Cover the gear train of a small toy drive and keep its gears in place. The toy's hips rock 8° each way just above, so stay as low as the gears allow.

Heights are from the deck's top face; x and y from the toy's waist axis.
- Output gear at (−11, −20): 16.7 mm across, top at 2.1. It may rise.
- Second gear at (−5, −12): same diameter, top at 4.3, on a 2 mm pin held deep in the deck. It may rise too.
- First gear at (3, −18): same diameter, top at 6.5. Its 2 mm pin reaches 8.1, and the deck holds only its lowest 1.8 mm.
- Motor pinion at (13, −18): 5.2 mm across, top at 6.5. Its 2 mm shaft reaches 7.9.
- Screws, 2.2 × 9.5 mm, at (6.8, −6.5), (11.2, −28.2) and (−21.9, −14.8), into bosses below the 1.3 mm deck.

Tooth forces stay under 7 N. Grease is present. Volume: 200,000 a year.

A flat lid at the height of the first gear would waste room over the other two. I step the roof instead: each gear has its own round cup, 0.4 mm above its wheel and about 0.45 mm clear of its teeth, with rounded top edges under the rocking hips.

The first gear's pin is hardly held below, so a boss in the roof takes its upper end in a 2.05 mm hole. The other pin is held deep enough and needs no hole. Small pads over the second gear and the output gear leave 0.12 and 0.15 mm, so neither can climb out of mesh. The motor's shaft runs in a 3 mm hole and ends within the roof's thickness, which saves a bump.

Three lugs, 5.4 mm across and 1.2 mm thick, take the screws. Those also clamp the deck and still have 7 mm for the bosses below.

With forces this small, moulded ABS is enough at 1.2 mm in the roofs and lugs and 1.1 mm in the cups' walls. The grease must be one that is safe with ABS, since some oils crack it where it is strained, as under the screws. The mould parts at the face that lies on the deck, where the cups are widest.

The model, in FreeCAD:

```python
"""Gear cover. z counts from the floor under the toy, so the deck's top face is at z = 36.8."""

import math
import FreeCAD as App
import Part
from FreeCAD import Vector

RIB = 1.2
DRAFT = 0.6  # degrees, on the cups and the screws' wells
PLAY = 0.1
CLEAR_D = 2.4
BOSS_D = 4.4
WELL_D = 4.5
MOTOR_AT, FIRST_AT, SECOND_AT, CRANK_AT = (13, -18), (3, -18), (-5, -12), (-11, -20)  # 10 apart: 8 to 32 teeth, three times
SHAFT_D = 2
IDLER_L = 8
WHEEL_T = 1.8
GEAR_STEP = 2.2
PINION_OVER = 0.5  # a compound gear's pinion reaches this far below the wheel that it drives, which so clears its seat
DECK_Z = 35.5
DECK_T = 1.3
DECK_TOP = DECK_Z + DECK_T
GEAR_Z = DECK_TOP + 0.3
GEAR_ROOM = 8.8
CASE_SCREWS = [(6.8, -6.5), (11.2, -28.2), (-21.9, -14.8)]
LUG_D = 5.4


def tan(degrees):
    return math.tan(math.radians(degrees))


def post(at, z0, z1, d):
    """A boss, pin or hole along z: d across at z0, and widening with the draft toward z1."""
    return Part.makeCone(d / 2, d / 2 + abs(z1 - z0) * tan(DRAFT), abs(z1 - z0), Vector(at[0], at[1], z0), Vector(0, 0, z1 - z0))


def rod(at, z0, z1, d):
    """A plain round seat or journal along z."""
    return Part.makeCylinder(d / 2, abs(z1 - z0), Vector(at[0], at[1], min(z0, z1)))


def lead_in(at, z, way, d, size=0.3):
    """The chamfer at the mouth of a hole that runs from z along way."""
    return Part.makeCone(d / 2 + 2 * size, d / 2 - size, 3 * size, Vector(at[0], at[1], z - way * size), Vector(0, 0, way))


COVER_ROOMS = [(FIRST_AT, GEAR_ROOM, 2), (MOTOR_AT, 3.4, 2), (SECOND_AT, GEAR_ROOM, 1), (CRANK_AT, GEAR_ROOM, 0)]  # centre, radius, the wheel's level


def level_z(level):
    return GEAR_Z + level * GEAR_STEP


def roof(level):
    return level_z(level) + WHEEL_T + 0.4


IDLERS = [(FIRST_AT, level_z(1) - 2.4, level_z(1) - PINION_OVER), (SECOND_AT, level_z(2) - 0.4 - IDLER_L, level_z(0) - PINION_OVER)]  # centre, the pin's foot, the gear's foot

cups = []
for at, r, level in COVER_ROOMS:
    top = roof(level) + RIB
    cup = post(at, top, DECK_TOP, 2 * (r + RIB) - 0.2)
    cups.append(cup.makeFillet(1.6, [e for e in cup.Edges if e.CenterOfMass.z > top - 0.01]))

lugs = []  # lugs for the screws
for at, toward in zip(CASE_SCREWS, (FIRST_AT, FIRST_AT, CRANK_AT)):
    a = Vector(at[0], at[1], DECK_TOP)
    b = Vector(toward[0], toward[1], DECK_TOP)
    along = (b - a).normalize() * (LUG_D / 2)
    side = Vector(along.y, -along.x, 0)
    outline = Part.Wire([
        Part.LineSegment(a + side, b + side).toShape(),
        Part.Arc(b + side, b + along, b - side).toShape(),
        Part.LineSegment(b - side, a - side).toShape(),
        Part.Arc(a - side, a - along, a + side).toShape(),
    ])
    lugs.append(Part.Face(outline).extrude(Vector(0, 0, RIB)))

cover = cups[0].multiFuse(cups[1:]).removeSplitter()
cover = cover.multiFuse(lugs).removeSplitter()
for at, r, level in COVER_ROOMS:
    cover = cover.cut(post(at, roof(level), DECK_TOP - 1, 2 * r))

cover = cover.fuse(rod(FIRST_AT, roof(2) - 0.25, roof(2) + 2.5, BOSS_D)).removeSplitter()  # the first gear's pin is held at both ends
cover = cover.cut(rod(FIRST_AT, DECK_TOP, IDLERS[0][1] + IDLER_L + PLAY, SHAFT_D + 0.05))
cover = cover.cut(lead_in(FIRST_AT, roof(2) - 0.25, 1, SHAFT_D + 0.05))

cover = cover.fuse(rod(CRANK_AT, roof(0) - 0.25, roof(0) + 0.5, SHAFT_D))  # thrust pads over the output gear (at CRANK_AT) and the second gear
cover = cover.fuse(rod(SECOND_AT, roof(1) - 0.28, roof(1) + 0.5, BOSS_D).cut(rod(FIRST_AT, DECK_TOP, 50, 2 * GEAR_ROOM + 0.3)))
cover = cover.removeSplitter()

for at in CASE_SCREWS:
    cover = cover.cut(rod(at, DECK_TOP - 1, 50, CLEAR_D))
    cover = cover.cut(post(at, DECK_TOP + RIB, 50, WELL_D))
cover = cover.cut(rod(MOTOR_AT, DECK_TOP, 50, 3))  # the motor's shaft ends in the roof

result = cover.removeSplitter()
Part.show(result)
```
